- Job: pull a grill's grate down when a toggle lever is shut, and hold that lever shut.
- Lower end turns on a bush 6 mm in diameter and 15 mm long, in a fork 15.5 mm wide.
- Upper end catches a lug of 3 mm wire, straight for 19 mm. It must swing off outward when released.
- Distance from bush axis to lug axis: 32.2 mm shut, 33.1 mm at dead centre.
- In the way: the lever's 4 mm pivot rivet, 9.5 mm up from the bush and 3.5 mm outside the line from bush to lug. Also the edge of the bowl's flange, 26.7 mm up and reaching 4.6 mm outside that line when shut.
- Pull wanted: about 80 N shut, and never under 50 N although the parts in between vary by 0.5 mm either way. Play and give take up another 0.7 mm.
- Outdoors, greasy, warm. Opened at every cleaning.
- 200,000 a year.

A straight strap would hit the pivot rivet at dead centre, and would be so stiff that 0.5 mm of variation decides the pull. Bowing the strip outward solves both. The 25 mm inside radius passes about 3 mm clear of the rivet and 1.5 mm clear of the flange, and gives an estimated 45 N/mm, so 1.8 mm of stretch makes 80 N.

The strip is 301 spring steel, 15 × 0.76 mm. Its bow stands 9.6 mm off the line of pull: 80 × 9.6 / 1.44 = 530 MPa shut. At dead centre the flatter bow is stiffer and pulls an estimated 130 N: 870 MPa, under a proof stress of 965 MPa. The tightest stack comes to about 1000 MPa and may set slightly.

Both ends curl on a 3.1 mm inside radius, four thicknesses, which spring strip bears without cracking. The eye wraps the bush by 295°. The lip wraps 105°, enough to hold the lug and still swing off. A multi-slide forms the bow 18° tighter than it sits, and stress relief follows.

The part in FreeCAD (millimetres):

```python
"""Latch hook, drawn as it sits shut. Origin on the bush's axis, x outward, z upright; the line from bush to lug leans 10 degrees inward."""

from math import asin, atan2, cos, degrees, hypot, radians, sin, sqrt, tan
import FreeCAD as App
import Part
from FreeCAD import Vector

SHELL_T = 0.76
HOOK_T = 0.76
FLANGE_Z = 204
LOWER_LEAN, UPPER_LEAN = 19.5, 3
KNEE_R, KNEE_Z, BELLY_R = 167, 106, 400


def wall_r(z, depth=0.0):
    """Radius of the shell's inner face, or of a face `depth` further out: two cones and the belly between them."""
    lower, upper = radians(LOWER_LEAN), radians(UPPER_LEAN)
    reach = BELLY_R * tan((lower - upper) / 2)
    if KNEE_Z - reach * cos(lower) < z < KNEE_Z + reach * cos(upper):
        centre_r, centre_z = KNEE_R + reach * sin(upper) - BELLY_R * cos(upper), KNEE_Z + reach * cos(upper) + BELLY_R * sin(upper)
        return centre_r + sqrt((BELLY_R + depth) ** 2 - (z - centre_z) ** 2)
    lean = lower if z < KNEE_Z else upper
    return KNEE_R + (z - KNEE_Z) * tan(lean) + depth / cos(lean)


LEDGE_Z = FLANGE_Z - 2
RING_D = 4
BAR_D = 3
RING_Z = LEDGE_Z + RING_D / 2
SET_DOWN = 0.045
BAR_Z = RING_Z + (RING_D + BAR_D) / 2 - SET_DOWN
LUG_X = 171
LATCH_Z = 186
CRANK_X = 5.3
CRANK = 10
HOOK_W = 15
BOW_R, CURL_R, HOOK_FLAT, EYE_WRAP, LIP_WRAP, LIP_L = 25, 3.1, 2, 295, 105, 1.5
LATCH = App.Placement(Vector(wall_r(LATCH_Z, SHELL_T), 0, LATCH_Z), App.Rotation(Vector(0, 1, 0), UPPER_LEAN))
HOOK_AT = LATCH.multVec(Vector(CRANK_X, 0, -CRANK))


def polar(length, angle):
    """Vector of a length and a direction in degrees."""
    return Vector(length * cos(radians(angle)), 0, length * sin(radians(angle)))


def strip_section(start, heading, run, t):
    """Section of a bent strip in XZ. Each item of the run is a flat, then a bend's inner radius and angle."""

    def sides(at, heading):
        """Inner and outer point of the strip at a point of its middle line."""
        return at + polar(t / 2, heading + 90), at - polar(t / 2, heading + 90)

    at, pieces = start, []  # each piece: sides at its start, middle (bends only) and end
    for flat, radius, angle in run:
        if flat:
            end = at + polar(flat, heading)
            pieces.append((sides(at, heading), None, sides(end, heading)))
            at = end
        if angle:
            r = radius + t / 2
            centre = at + polar(r, heading + 90)
            middle = centre + polar(r, heading + angle / 2 - 90)
            end = centre + polar(r, heading + angle - 90)
            pieces.append((sides(at, heading), sides(middle, heading + angle / 2), sides(end, heading + angle)))
            at, heading = end, heading + angle

    # along the inner side, across the tip and back along the outer side
    edges = []
    for begin, middle, end in pieces:
        edges.append(Part.Arc(begin[0], middle[0], end[0]) if middle else Part.LineSegment(begin[0], end[0]))
    edges.append(Part.LineSegment(pieces[-1][2][0], pieces[-1][2][1]))
    for begin, middle, end in reversed(pieces):
        edges.append(Part.Arc(end[1], middle[1], begin[1]) if middle else Part.LineSegment(end[1], begin[1]))
    edges.append(Part.LineSegment(pieces[0][0][1], pieces[0][0][0]))
    return Part.Face(Part.Wire([edge.toShape() for edge in edges]))


def hook_run():
    """Start, heading and run of the hook about its bush: eye, bow and lip. The lip bears on the lug."""
    lug = Vector(LUG_X - HOOK_AT.x, 0, BAR_Z - HOOK_AT.z)
    half = degrees(asin((lug.Length - CURL_R + BAR_D / 2) / 2 / hypot(BOW_R - CURL_R, HOOK_FLAT)))
    skew = degrees(atan2(HOOK_FLAT, BOW_R - CURL_R))
    heading = degrees(atan2(lug.z, lug.x)) - half + skew - EYE_WRAP
    start = polar(CURL_R + HOOK_T / 2, heading - 90)
    return start, heading, [(0, CURL_R, EYE_WRAP), (HOOK_FLAT, BOW_R, 2 * (half - skew)), (HOOK_FLAT, CURL_R, LIP_WRAP), (LIP_L, 0, 0)]


section = strip_section(*hook_run(), HOOK_T)
hook = section.translated(Vector(0, -HOOK_W / 2, 0)).extrude(Vector(0, HOOK_W, 0))

result = hook
Part.show(result)
```
